- Separates a transformer's earthed core limb from the 400 V winding round it, centres the winding, and lets oil cool its inner face.
- Datum: the limb's axis.
- Limb: stepped, within a circle of 269.3 mm. On the lead's side its outermost face is 100 mm wide and 125 mm from the axis.
- Winding: 700 mm high, bore 290 mm, with a flat 138.5 mm from the axis.
- A lead of 80 x 10 mm lies inside that flat over the whole height, and needs a firm seat.
- The end rings above and below have a gap 100 mm wide at the lead and fourteen oil grooves, 22.5° apart. The nearest lie 33.75° to each side of the lead's middle.
- 231 V to earth, in hot mineral oil.
- Yearly need: 360.

Only about 10 mm lies between core and winding, and it must hold insulation, an oil duct and, on one side, a lead.

The tube has a 3 mm wall with a bore of 272 mm, which slips over the limb with 1.3 mm to spare except on the lead's side. Ribs 6 mm high fill the rest up to the winding's bore of 290. They carry the winding, and the oil rises between them.

The ribs stand at sixteenths of the circle, 10 mm wide, so that, away from the lead, each groove in the end rings opens into the middle of a duct.

On the lead's side the wall is flattened and its three ribs are left out. The program still shows slivers of two of them, 2 mm high, beside the flat; they are not to be made. The flat's outside is 128.5 mm from the axis; with 10 mm of lead it meets the winding's flat at 138.5. Inside, it clears the core by 0.5 mm.

Resin-dotted paper wound on a mandrel with a flat insulates, soaks up oil and gives the wall its shape without a mould. The ribs cannot be wound: they are strips of pressboard, 10 x 6 mm, glued on.

The part in build123d (millimetres):

```python
"""Core tube. The phase lead lies on its flat."""

from build123d import *

CUT = Mode.SUBTRACT


def span(size, middle=0):
    return middle - size / 2, middle + size / 2


CORE_TUBE_D = 272
LV_COIL_D = (290, 350)
LV_COIL_H = 700
BARRIER_WALL, DUCT_RIBS, DUCT_RIB_W = 3, 16, 10
LEAD_T = 10
FOIL_FLATS = (138.5, 164.5)


def block(xs, ys, zs, mode=Mode.ADD):
    """A box between the given faces, on the piece that is being built."""
    with Locations((min(xs), min(ys), min(zs))):
        Box(*(abs(b - a) for a, b in (xs, ys, zs)), align=Align.MIN, mode=mode)


def ribbed_tube(diameters, wall_d):
    """A tube whose ribs fill the room between two diameters; the oil rises between them."""
    with BuildPart() as piece:
        with BuildSketch():
            Circle((wall_d + BARRIER_WALL) / 2)
            Circle((wall_d - BARRIER_WALL) / 2, mode=CUT)
            with PolarLocations(sum(diameters) / 4, DUCT_RIBS):
                Rectangle(diameters[1] - diameters[0], DUCT_RIB_W)
            Circle(diameters[1] / 2, mode=Mode.INTERSECT)
            Circle(diameters[0] / 2, mode=CUT)
        extrude(amount=LV_COIL_H)
    return piece.part


def flatted(d, flat):
    """A circle with a flat toward +Y."""
    with BuildSketch() as outline:
        Circle(d / 2)
        with Locations((0, flat)):
            Rectangle(d, d, align=(Align.CENTER, Align.MIN), mode=CUT)
    return outline.sketch


seat, outside = FOIL_FLATS[0] - LEAD_T, CORE_TUBE_D + 2 * BARRIER_WALL
with BuildPart() as piece:
    add(ribbed_tube((CORE_TUBE_D, LV_COIL_D[0]), CORE_TUBE_D + BARRIER_WALL))
    block(span(outside), (seat, outside), (0, LV_COIL_H), CUT)
    extrude(flatted(outside, seat), amount=LV_COIL_H)
    extrude(flatted(CORE_TUBE_D, seat - BARRIER_WALL), amount=LV_COIL_H, mode=CUT)

result = piece.part
```
